Inside a cleaning nozzle, a small spring presses a wiping head forward through this part, which must slide 3 mm. Datum: front end of the nozzle's bore, y back, x across, z along the height.

The bore is 3.62 (x) x 6.0 (z) at y = 0 and opens by 0.5 degrees a side. At y = 13.2 it steps out to 3.92 x 6.9; that step must stop the part going forward. Tape, 4.5 wide and 0.08 thick, runs along both x sides and must move freely.

The head has a round socket, 1.2 mm across, open from below and closed at z = 1.1, with its axis along z at x = −0.5, y = −2.45. It must rock 10 degrees each way. The spring is 3.2 outside and 2.4 inside, 10 mm long when fitted, and gives up to 5.6 N; behind it is a fixed face with a 3.5 mm peg. The tape drags the head sideways with about 1.5 N. 200,000 a year.

The tape needs a free path, so the section is an I. Flanges beyond the tape's edges slide in the bore, and a web 1.6 thick leaves about 1 mm on each side for the tape. The flanges lie 4.7 apart.

It is a PA6 moulding, so the head can be acetal and the pivot isn't a like-on-like pair.

The front carries a knuckle, 1.1 across and 2.6 long, on a neck 0.6 thick that lets the head swing. The sideways 1.5 N acts 1.2 from the neck's end: 1.5 x 1.2/(2.6 x 0.6²/6) = 12 MPa, plus 5.6/(0.6 x 2.6) = 4 MPa from the spring.

At the rear, a shoulder 6.7 high catches the step in the bore. A tapered peg, 2.42 at its root, grips the spring's end coil. It is 3.5 long, so it meets the opposite peg after 10 − 7 = 3 mm and limits the travel.

The part in CadQuery (millimetres):

```python
"""Plunger. An I section: its flanges slide in the nozzle, and the tape runs free between them.

Here y = 0 lies 3.8 in front of the bore's front end, so each y is 3.8 more than in the brief.
"""

import math
import cadquery as cq

rib_draft = 0.5
tape_w = 4.5
stem_y = 28.5
stem_h = 7.6
bore_w = 3.62
bore_h = 6
throat_y = 3.8
head_w = 3.3
head_end = 2.25
pivot_x = -0.5
pivot_y = 1.35
pivot_d = 1.1
neck_t = 0.6
knuckle_z = (-1.6, 1)
plunger_stop_y, plunger_end, plunger_float, plunger_web, spigot_d = 17, 18.5, 3, 1.6, 2.42
spigot_l = (stem_y - plunger_end - plunger_float) / 2


def tan(degrees):
    return math.tan(math.radians(degrees))


def across(y):
    """The plane square to the tool's axis at y, looking back."""
    return cq.Workplane(cq.Plane((0, y, 0), (1, 0, 0), (0, 1, 0)))


def duct(w, h, y0, y1):
    """A rectangular core along the axis, or what fits in its hole: w by h at y0, and wider by its draft toward y1."""
    lean = 2 * abs(y1 - y0) * tan(rib_draft)
    return across(y0).rect(w, h).workplane(offset=y1 - y0).rect(w + lean, h + lean).loft(ruled=True)


def spigot(y0, y1):
    """A tapered peg, on whose root the head spring's end coil grips."""
    return across(y0).circle(spigot_d / 2).extrude(y1 - y0, taper=2)


x0, x1, neck_y = pivot_x - neck_t / 2, pivot_x + neck_t / 2, head_end + 0.3

flanges = duct(bore_w - 0.14, bore_h - 0.16, throat_y, plunger_stop_y).cut(
    across(throat_y)
    .rarray(plunger_web + bore_w, 1, 2, 1)
    .rect(bore_w, tape_w + 0.2)
    .extrude(plunger_stop_y)
)

# knuckle
knuckle_plane = cq.Workplane("XY", origin=(0, 0, knuckle_z[0]))
knuckle_l = knuckle_z[1] - knuckle_z[0]
neck = (
    knuckle_plane
    .polyline([(x0, pivot_y), (x1, pivot_y), (x1, neck_y), (plunger_web / 2, throat_y), (-plunger_web / 2, throat_y), (x0, neck_y)])
    .close()
    .extrude(knuckle_l)
)
knuckle = neck.union(knuckle_plane.moveTo(pivot_x, pivot_y).circle(pivot_d / 2).extrude(knuckle_l))

# shoulder
shoulder = across(plunger_stop_y).rect(head_w, stem_h - 0.9).extrude(plunger_end - plunger_stop_y)

result = (
    flanges
    .union(knuckle)
    .union(shoulder)
    .union(spigot(plunger_end, plunger_end + spigot_l))
)
```
